- The emergency stop button of a robotic mower. A slap anywhere on it must trip at least one of two sensors.
- Datum: floor of the well it sits in, z = 0, mm. The well is 50.2 x 89.2 at the floor and opens upward by 3° a side.
- Floor 2.5 thick, with 9.0 holes at y ±32.5 and 10.6 holes at y ±19.5.
- Two springs, 12 outside and 27.5 high as fitted, stand on the floor round the 9.0 holes. Together they push with 8 N at rest and 12 N when pressed.
- Travel 6 down. The top stands 30 above the floor at rest.
- Magnets, 6 x 3, at y ±19.5 with their lower faces at z -8.2 at rest. A sensor trips once its magnet is 4.6 down.
- Below the well lies the deck, its top at z -13.5, with a pocket 13 wide and down to z -14.9 under each magnet.
- Must be held against the springs from below. Sun and rain. 100,000 a year.

Pressed at one end, a wide button tilts, and the magnet there must still go down 4.6 of the 6 mm. So I decide where the cap lands. A rib across each magnet post touches the floor beside the post's hole after 6 mm, while the rim still has 3 mm of air. Pressed flat, the cap therefore bottoms out next to the magnets, not at its edge. How little force and travel it needs at the corners is to be tested.

It is a moulded ASA shell, 2.5 mm thick, with a 5 mm radius round the top for the palm. Two guide posts run through the springs and the floor. They start at 8.2 mm in the 9 mm holes, loose enough to tilt without sticking, and their 3.3 mm pilots take a screw and washer that hold the cap from below. With a 1 mm washer and a 3.5 mm head, the screws have 6.5 mm of room above the deck, 0.5 mm more than the travel. Pressed at one end, the cap tilts about the far washer's outer edge, and the near screw meets the deck before the rib lands. The magnet there is then 6.5 x 59.5 / 74.5 = 5.2 mm down, and 4.6 is enough.

The magnet posts reach down through their own holes, and each ends in a 6.1 mm pocket where the magnet is glued. Everything draws in one direction.

The model, in build123d:

```python
"""Stop cap, drawn where it sits in the mower: z is 0 on the lawn, the well's floor is at z = 249 and the cap's middle at x = -39."""

import math
from build123d import *

DRAFT = 0.6  # least draft of mouldings, degrees
BIG_PILOT = 3.3
BIG_BOSS = 8.6
MAGNET_D, MAGNET_H = 6, 3
STOP_X, STOP_SIZE, STOP_R, STOP_TOP, STOP_TRAVEL = -39, (49, 88), 12, 279, 6
STOP_FLOOR = 249
STOP_POST_Y = 32.5
STOP_MAGNET_Y = 19.5
STOP_WALL = 2.5
STOP_RIM_AIR = 3
DECK_WALL = 3
PEDESTAL_Z = 235.5
HALL_WALL = 1.6
HALL_AIR = 0.7
STOP_MAGNET_Z = PEDESTAL_Z - DECK_WALL + HALL_WALL + HALL_AIR + STOP_TRAVEL


def slope(degrees):
    return math.tan(math.radians(degrees))


def oblong(length, width, r, x=0.0, y=0.0):
    return [(x + a * length / 2, y + b * width / 2, r) for a, b in ((-1, -1), (1, -1), (1, 1), (-1, 1))]


def outline(corners, z=0.0, grow=0.0):
    """A closed wire through rounded corners (x, y, radius), moved outward by grow."""
    points = [Vector(c[0], c[1], z) for c in corners]
    way = math.copysign(1, sum(a.cross(b).Z for a, b in zip(points, points[1:] + points[:1])))
    bends = []
    for k, (p, corner) in enumerate(zip(points, corners)):
        a, b = (p - points[k - 1]).normalized(), (points[(k + 1) % len(points)] - p).normalized()
        turn = math.atan2(a.cross(b).Z, a.dot(b)) * way
        p += Vector(a.Y + b.Y, -a.X - b.X) * (way * grow / (1 + a.dot(b)))
        reach = max(corner[2] + math.copysign(1, turn) * grow, 0.3) * math.tan(abs(turn) / 2) if corner[2:] and corner[2] else 0
        bends.append((p - a * reach, a, p + b * reach, reach))
    edges = []
    for (start, heading, end, reach), following in zip(bends, bends[1:] + bends[:1]):
        edges += ([Edge.make_tangent_arc(start, heading, end)] if reach else []) + [Edge.make_line(end, following[0])]
    return Wire(edges)


def slab(corners, z0, z1, grow=0.0, draft=0.0, on=Plane.XY):
    """An outline at z0, grown by grow, that runs to z1 and narrows on its way by the draft."""
    if not draft:
        return on * Solid.extrude(Face(outline(corners, z0, grow)), (0, 0, z1 - z0))
    return on * Solid.make_loft([outline(corners, z0, grow), outline(corners, z1, grow - abs(z1 - z0) * slope(draft))], ruled=True)


def peg(x, y, z0, z1, d, draft=DRAFT, on=Plane.XY):
    """A boss or hole of diameter d at z0 that narrows toward z1 by the draft."""
    base, height = Plane((x, y, z0), x_dir=(0.6, 0.8, 0), z_dir=(0, 0, z1 - z0)), abs(z1 - z0)
    return on * (Solid.make_cone(d / 2, d / 2 - height * slope(draft), height, base) if draft else Solid.make_cylinder(d / 2, height, base))


def stop_outline():
    return oblong(*STOP_SIZE, STOP_R, STOP_X)


ceiling, magnet_z, landing = STOP_TOP - STOP_WALL, STOP_MAGNET_Z, STOP_FLOOR + STOP_TRAVEL
rim = landing + STOP_RIM_AIR
with BuildPart() as cap:
    add(slab(stop_outline(), rim, STOP_TOP, 0.2, 1))
    fillet(cap.edges().group_by(Axis.Z)[-1], 5)
    room = slab(stop_outline(), rim, ceiling, 0.2 - STOP_WALL, 1)
    add(room.fillet(5 - STOP_WALL, room.edges().group_by(Axis.Z)[-1]), mode=Mode.SUBTRACT)
    for side in (1, -1):  # guide posts and magnet posts
        add([peg(STOP_X, side * STOP_POST_Y, STOP_FLOOR - STOP_WALL, ceiling, BIG_BOSS - 0.4, -DRAFT), peg(STOP_X, side * STOP_MAGNET_Y, magnet_z, ceiling, 9, -DRAFT)])
        add([slab(oblong(14, 1.6, 0, STOP_X, side * STOP_MAGNET_Y), landing, ceiling, draft=-DRAFT), peg(STOP_X, side * STOP_MAGNET_Y, landing, ceiling, 9.6, -DRAFT)])
        add([peg(STOP_X, side * STOP_POST_Y, STOP_FLOOR - STOP_WALL, ceiling, BIG_PILOT), peg(STOP_X, side * STOP_MAGNET_Y, magnet_z, ceiling, MAGNET_D - 1),
             peg(STOP_X, side * STOP_MAGNET_Y, magnet_z, magnet_z + MAGNET_H, MAGNET_D + 0.1, 0)], mode=Mode.SUBTRACT)

result = cap.part
```
